- Takes the pull of two lifting chains into the fork carriage of a stacker.
- Datum: the fork face (x = 0, rearward), the truck's centre (y = 0), and the top of the carriage plate (z = 0).
- Below it: the carriage plate, x = 0 to 25, and four fork ribs, 20 mm thick, centred at y = ±185 and ±315, reaching back to x = 80.
- Two upright cheeks, 20 mm thick and centred at y = ±226, rise past it behind x = 25.
- Backrest legs have their inner faces at y = ±328.
- The mast's two posts stand behind its ends, x = 86 to 196 and y = ±239 to ±284. The bar rides up and down past them.
- Chain anchors: M16 bolts at x = 70, y = ±85, each pulling up with 7.5 kN.
- A cable gland, M16 × 1.5, sits at x = 70, y = -128.
- The lift cylinder and its strap fill a radius of 36 mm round x = 130, y = 0.
- Life: 200,000 rated lifts. 300 a year.

The chains pull between the inner ribs, so the bar works as a beam across them. From an anchor to the rib's face is 90 mm. With the 17.5 mm anchor hole taken off its 95 mm width, 20 mm plate sees 7,500 × 90 / 5,170 = 131 MPa, before the carriage plate helps. S355 bears that, and a laser cuts the outline and both anchor holes in one go. The gland's thread is tapped afterwards.

The bar is 80 mm deep over most of its length, to match the ribs and to pass 6 mm in front of the mast's posts. At the anchors that would leave 1.25 mm behind the holes, so two lobes reach back to 95 mm. Between them the edge returns to 80, because a lobe in the middle would touch the cylinder's strap.

Slots 21 mm wide, open to the rear, let the cheeks slide in and be welded on both faces. The ends stop 1.5 mm short of the backrest's legs.

The part in CadQuery (millimetres):

```python
"""Carriage bar."""

import cadquery as cq

FORK_W = 180
FORK_Y = 250
HOOP_T = 12
FACE_T = 25
BAR_T = 20
BAR_W = 80
BAR_LOBE = 95
CHEEK_Y = 216
CHEEK_T = 20
FORK_OUT = FORK_Y + FORK_W / 2
HOOP_IN = FORK_OUT - HOOP_T
RAM_X = 130
CHAIN_Y = 85
CHAIN_R = 60
PULLEY_Y = -128


def both_sides(*corners):
    """The corners, then their mirror images about the x axis on the way back."""
    return [*corners, *[(x, -y) for x, y in reversed(corners)]]


end = HOOP_IN - 1.5
bar = (
    cq.Workplane("XY")
    .polyline(both_sides((0, end), (BAR_W, end), (BAR_W, 170), (BAR_LOBE, 150), (BAR_LOBE, 65), (BAR_W, 45)))
    .close()
    .extrude(BAR_T)
    .edges("|Z and (not <X)")
    .fillet(10)
)

# slots for the cheeks
slots = (
    cq.Workplane("XY")
    .pushPoints([((FACE_T + BAR_LOBE) / 2, y) for y in (-CHEEK_Y - CHEEK_T / 2, CHEEK_Y + CHEEK_T / 2)])
    .rect(BAR_LOBE - FACE_T, CHEEK_T + 1)
    .extrude(BAR_T)
)
bar = bar.cut(slots)

bar = (
    bar.faces(">Z")
    .workplane(origin=(0, 0, 0))
    .pushPoints([(RAM_X - CHAIN_R, y) for y in (-CHAIN_Y, CHAIN_Y)])
    .hole(2 * 8.75)  # chain anchors
    .faces(">Z")
    .workplane(origin=(0, 0, 0))
    .pushPoints([(RAM_X - CHAIN_R, PULLEY_Y)])
    .hole(16)  # gland of the sensor cable
)

result = bar
```
